A pool robot's dry motor box needs a lid that also holds its upright pump motor, at 5 m depth (0.5 bar). From the pump axis and the box's rim (z 0), the box is 249.5 x 82 inside, centred at x 14.75, with a seal groove 5.5 outside that line and twelve screws at x -80, -17, 46, 109, y ±53.5 and x -122.5, 152, y ±26; the motor, 63 across, has its face at z 69, a pilot of 25, two M4 holes 44 apart and an 8 mm shaft with two 22 x 7 seals. The impeller's skirt, 29.9 inside, starts at z 86.6, and its blades at 98.5, in a duct of 73 that flares below z 94, to 100 at z 75; an 8.6 mm finger rod must not reach them from the side. Four deck legs stand at (±58, ±27), z 16, and an M16 cable gland at x -88. 10,000 a year.

The motor is taller than the box, so the cover rises round it as a tower with walls of 3. It is moulded in glass-filled PP. The tower's top, as a clamped disc, sees about 0.75 x 0.05 x 32² / 3² = 4 MPa.

The flat plate is weaker. A rib 10 high stands over the seal and presses it evenly between the twelve screws, and a cup ties each screw to the rib.

Above the motor a slim nose holds both seals in one bore of 21.96. It reaches 3 mm up into the impeller's skirt, with about 1.1 mm round it.

Twenty-two vanes stand round the top. They straighten the inflow and keep a finger rod from the blades: they are at most 6.4 apart at their inner edges and 7.9 at their outer ends. Eighteen would stop a rod pushed in level, with 8.2 at their inner edges, but not one that comes steeply from below: they would be up to 10 apart at their outer ends, and a rod that rises at about 55°, along the duct's flare, would pass there and reach the blades. Between the outer ends of twenty-two, a rod of 8.6 sinks in by at most 4.3 - √(4.3² - 3.95²) = 2.6, and from there to the duct's edge it is 2.8. That makes 5.4 in all, so the rod stops. The vanes start at z 69.5, within the tower's bevel; 0.5 higher, their outer ends would overhang it by 0.3 and catch in the mould.

Four posts take the deck's legs. At the gland the plate is thinned to 2.

The model, in CadQuery:

```python
"""Motor cover. The pump motor hangs in its tower. The box's rim, z 0 in the brief, lies at z 125 here."""

import math
import cadquery as cq

BOTH = (-1, 1)
WALL = 3
DRAFT = 0.7
FINE_DRAFT = 0.55
CORNER_R = WALL / 2
ROOT_R = 1
BOSS_D, PILOT_D, CLEAR_D = 8.5, 3.3, 4.6  # for thread-forming screws of 4.2
BOX_LEFT = -110
BOX_RIGHT = 139.5
BOX_W = 82
BOX_TOP = 125
BOX_SCREW_OUT = 12.5  # from the inside of the wall
BOX_SCREWS = [(x, s * (BOX_W / 2 + BOX_SCREW_OUT)) for x in (-80, -17, 46, 109) for s in BOTH]
BOX_SCREWS += [(x, s * 26) for x in (BOX_LEFT - BOX_SCREW_OUT, BOX_RIGHT + BOX_SCREW_OUT) for s in BOTH]
GROOVE_OUT = 5.5
PUMP_Z = 194
PUMP_D = 63
PUMP_SHAFT_D = 8
PUMP_PCD = 44
PUMP_PILOT = 25
SEAL_D, SEAL_W, SEAL_GAP, SEAL_PRESS, PUMP_SEAL_Z = 22, 7, 0.3, 0.04, 199.7
DUCT_Z = 219
VANES = 22
LEGS = [(a * 58, b * 27) for a in BOTH for b in BOTH]
LEG_Z = 141
GLAND_X = -88
GLAND_PANEL = 2


def lean(height, angle=DRAFT):
    """How far a drafted wall leans over that height."""
    return height * math.tan(math.radians(angle))


def cones(points, z, height, d, taper=DRAFT):
    """Bosses or core pins that are d across at z and narrow by their draft. They hang if height is negative."""
    length = abs(height)
    pin = cq.Solid.makeCone(d / 2, d / 2 - lean(length, taper), length,
                            cq.Vector(0, 0, 0), cq.Vector(0, 0, math.copysign(1, height)))
    return cq.Workplane("XY", origin=(0, 0, z)).pushPoints(points).eachpoint(pin, useLocalCoordinates=True)


def cylinders(points, z, height, d):
    return cq.Workplane("XY", origin=(0, 0, z)).pushPoints(points).circle(d / 2).extrude(height)


def pilots(points, z, depth, d=PILOT_D):
    """The cored holes for thread-forming screws, d across half way down."""
    return cones(points, z, -depth, d + lean(depth, FINE_DRAFT), FINE_DRAFT)


def turned(points):
    """A body of revolution about z from its section (r, z)."""
    return cq.Workplane("XZ").polyline(points).close().revolve(360, (0, 0, 0), (0, 1, 0))


def circles(body, rims):
    """The round edges with the given (radius, z)."""
    return body.edges("%CIRCLE").filter(
        lambda e: any(abs(e.radius() - rim) < 1e-3 and abs(e.Center().z - z) < 1e-3 for rim, z in rims))


def box_plan(grow=0.0, z=0.0):
    return (
        cq.Sketch()
        .rect(BOX_RIGHT - BOX_LEFT + 2 * grow, BOX_W + 2 * grow)
        .vertices()
        .fillet(10 + grow)
        .moved(cq.Location(cq.Vector((BOX_LEFT + BOX_RIGHT) / 2, 0, z)))
    )


def box_block(z, height, grow):
    return cq.Workplane("XY", origin=(0, 0, z)).placeSketch(box_plan(grow)).extrude(height)


def drafted_block(z, height, grow, grow_top):
    return cq.Workplane("XY", origin=(0, 0, z)).placeSketch(box_plan(grow), box_plan(grow_top, height)).loft()


def screw_lugs():
    """Each of the box's screws, with a place whose x looks from it to the box's wall."""
    places = []
    for x, y in BOX_SCREWS:
        inward = (0, -math.copysign(1, y), 0) if abs(y) > BOX_W / 2 else (-math.copysign(1, x), 0, 0)
        places.append(cq.Location(cq.Plane(origin=(x, y, BOX_TOP), xDir=inward, normal=(0, 0, 1))))
    return places


def seal_seat(hole, behind, deep):
    """Bore with a lead-in for shaft seals to DIN 3760, and the hole through the shoulder behind it."""
    r = (SEAL_D - SEAL_PRESS) / 2
    return turned([(0, -behind), (hole / 2 - 0.1, -behind), (hole / 2, 0), (r, 0), (r, deep - 1), (r + 0.4, deep), (0, deep)])


def seal_pair(start):
    """Where the two seals of a shaft begin; the room between their lips is packed with grease."""
    return [start, start + SEAL_W + SEAL_GAP]


PUMP_SCREWS = [(0, s * PUMP_PCD / 2) for s in BOTH]
PUMP_PAD_Z = PUMP_Z + WALL + 1
PUMP_NOSE_Z = seal_pair(PUMP_SEAL_Z)[-1] + SEAL_W + 0.6

top, r = BOX_TOP + WALL, PUMP_D / 2 + 0.6
foot = r + lean(PUMP_Z - BOX_TOP)

body = box_block(BOX_TOP, WALL, 11)
register = box_block(BOX_TOP - WALL, WALL, -0.3).cut(box_block(BOX_TOP - WALL, WALL, -2.3))
body = body.union(register)

# it presses the seal between the screws
rib_lean = lean(10, 1)
rib = drafted_block(top, 10, GROOVE_OUT + 1.2, GROOVE_OUT + 1.2 - rib_lean)
rib = rib.cut(drafted_block(top, 10, GROOVE_OUT - 1.2, GROOVE_OUT - 1.2 + rib_lean))
notch = (
    cq.Workplane("XY", origin=(BOX_LEFT - GROOVE_OUT, 0, top))
    .rect(8, 6)
    .workplane(offset=11)
    .rect(8 + 2 * lean(11, 3), 6 + 2 * lean(11, 3))
    .loft()
)
body = body.union(rib.cut(notch))

tower = turned([(0, top), (foot + WALL, top), (r + WALL, PUMP_Z), (r, PUMP_Z + WALL), (SEAL_D / 2 + 4, PUMP_Z + WALL),
                (SEAL_D / 2 + 3, PUMP_SEAL_Z), (SEAL_D / 2 + 2.8, PUMP_NOSE_Z), (0, PUMP_NOSE_Z)])
body = body.union(tower).cut(cones([(0, 0)], PUMP_Z, -(PUMP_Z - BOX_TOP + 1), 2 * r, -DRAFT))
body = circles(body, [(foot + WALL, top), (SEAL_D / 2 + 4, PUMP_Z + WALL), (r, PUMP_Z)]).fillet(CORNER_R)

# it ties a screw to the rib
cup = cones([(0, 0)], 0, WALL + 7, 13).union(
    cq.Workplane("XY", origin=(3.5, 0, 0)).rect(7, 10).extrude(WALL + 7, taper=DRAFT))
body = body.union(cq.Workplane("XY").newObject([cup.val().moved(lug) for lug in screw_lugs()]))

body = body.union(cones(LEGS, top, LEG_Z - top, BOSS_D + 0.3))
body = circles(body, [((BOSS_D + 0.3) / 2, top)]).fillet(ROOT_R)

body = body.union(cones(PUMP_SCREWS, PUMP_Z + 1, PUMP_PAD_Z - PUMP_Z - 1, 12))

# they straighten the inflow and keep a finger rod from the blades
vanes = (
    cq.Workplane("XY", origin=(0, 0, PUMP_Z + 0.5))
    .polarArray(r - 0.7, 0, 360, VANES)
    .rect(6, 2.4)
    .extrude(DUCT_Z - PUMP_Z - 1.5, taper=DRAFT)
)
body = body.union(vanes)

pump_recess = turned([(0, PUMP_Z), (PUMP_PILOT / 2 + 0.5, PUMP_Z), (PUMP_PILOT / 2 + 0.1, PUMP_Z + 0.4),
                      (PUMP_PILOT / 2 + 0.1, PUMP_Z + 2.2), (0, PUMP_Z + 2.2)])
body = body.cut(pump_recess)
body = body.cut(seal_seat(PUMP_SHAFT_D + 1.2, 4, PUMP_NOSE_Z - PUMP_SEAL_Z).translate((0, 0, PUMP_SEAL_Z)))

body = body.cut(cones(BOX_SCREWS, top, 8, 8.8, -1))
body = body.cut(cylinders(BOX_SCREWS, BOX_TOP, WALL, CLEAR_D))
body = body.cut(pilots(LEGS, LEG_Z, 12.5))
body = body.cut(cylinders(PUMP_SCREWS, PUMP_Z - 1, 6, 4.3))
body = body.cut(cylinders(PUMP_SCREWS, PUMP_PAD_Z - 1.15, 2, 7.6))

# for an M16 gland
body = body.cut(cylinders([(GLAND_X, 0)], BOX_TOP, WALL, 16.2))
body = body.cut(cones([(GLAND_X, 0)], BOX_TOP, WALL - GLAND_PANEL, 28, 10))

result = body
```
